Design the nut that closes the lower end of a dispensing valve for oils. It carries the needle's plastic seat above and a Luer adapter below, and comes off by spanner for cleaning between customers.

Datum: the end face of the valve's spout, 10.4 mm across. Above it the spout is 10.7 mm across, then threaded M12x1 from 2 to 7 mm up; a shoulder follows at 9 mm.

The seat has a flange 9.56 mm across and 1.8 mm thick, to be pressed in. An O-ring, 6 x 1.5 mm, lies on the flange and seals against the spout. The seat's underside belongs 3 mm below the datum. The adapter has an M5 stud 2.8 mm long and a 9.6 mm shoulder.

Liquid pressure is 4 bar, and the needle presses with 49 N. Tightening must not crush seat or ring. Alcohol is used for washing. 100 a year.

Tightening torque must stay off the plastic, so the nut stops metal to metal on the spout. A step inside, between the 9.5 and 11 mm bores, meets the spout's end face. They touch only from 9.5 to 10.4 mm across, on 14 mm². Soft 316 yields there at 205 MPa, or 2.9 kN, which about 7 N·m gives on this thread, so the nut is tightened to 5 N·m.

Below that step the seat's pocket is 3 mm deep. The flange takes 1.8 mm and leaves 1.2 mm for the 1.5 mm ring, a squeeze of 20% at any torque up to that. The pocket is 0.06 mm smaller than the flange, for the press fit.

I turn it from 15 mm hexagon bar in 316, which stands oil and alcohol and brings the spanner flats with it. Stop face, pocket and both threads come from one chucking, so seat and needle stay in line. The M12x1 thread leaves 1.5 mm of wall at the flats. Pressure and needle add up to under 80 N, little for that thread.

The nut is 13 mm high and ends 2 mm short of the valve's shoulder. Its floor is 3 mm thick and threaded M5 right through for the adapter.

The part in CadQuery (millimetres):

```python
"""Seat nut. Z runs up from its lower face; the datum, the spout's end face, lies at z = 6. SEAT_Z and SEAT_NUT_Z count from the valve's shoulder."""

import math
import cadquery as cq

SPOUT_L = 9
SEAT_Z = -12
SEAT_D = 9.5
SEAT_NUT_Z, SEAT_NUT_H, SEAT_NUT_AF = -15, 13, 15


def turned(profile):
    """A closed profile of (diameter, z) points, revolved about Z."""
    points = [(d / 2, z) for d, z in profile]
    return cq.Workplane("XZ").polyline(points).close().revolve(360, (0, 0), (0, 1))


SEAT_FLOOR, SPOUT_STOP, SEAT_NUT_THREAD = SEAT_Z - SEAT_NUT_Z, -SPOUT_L - SEAT_NUT_Z, 5.4
SEAT_NUT_OUTSIDE = [(SEAT_NUT_AF - 3, 0), (17, 2.5), (17, SEAT_NUT_H - 1), (SEAT_NUT_AF, SEAT_NUT_H)]


def make_seat_nut():
    """Tightens metal to metal on the body's spout, so that its torque stays off the seat; an O-ring seals between the two."""
    thread = SEAT_NUT_H - SEAT_NUT_THREAD
    body = turned(SEAT_NUT_OUTSIDE + [(12, SEAT_NUT_H), (12, thread), (11, thread), (11, SPOUT_STOP), (SEAT_D, SPOUT_STOP), (SEAT_D, SEAT_FLOOR), (5, SEAT_FLOOR), (5, 0)])
    hexagon = cq.Workplane("XY").polygon(6, SEAT_NUT_AF / math.cos(math.pi / 6)).extrude(SEAT_NUT_H)
    return body.intersect(hexagon)


result = make_seat_nut()
```
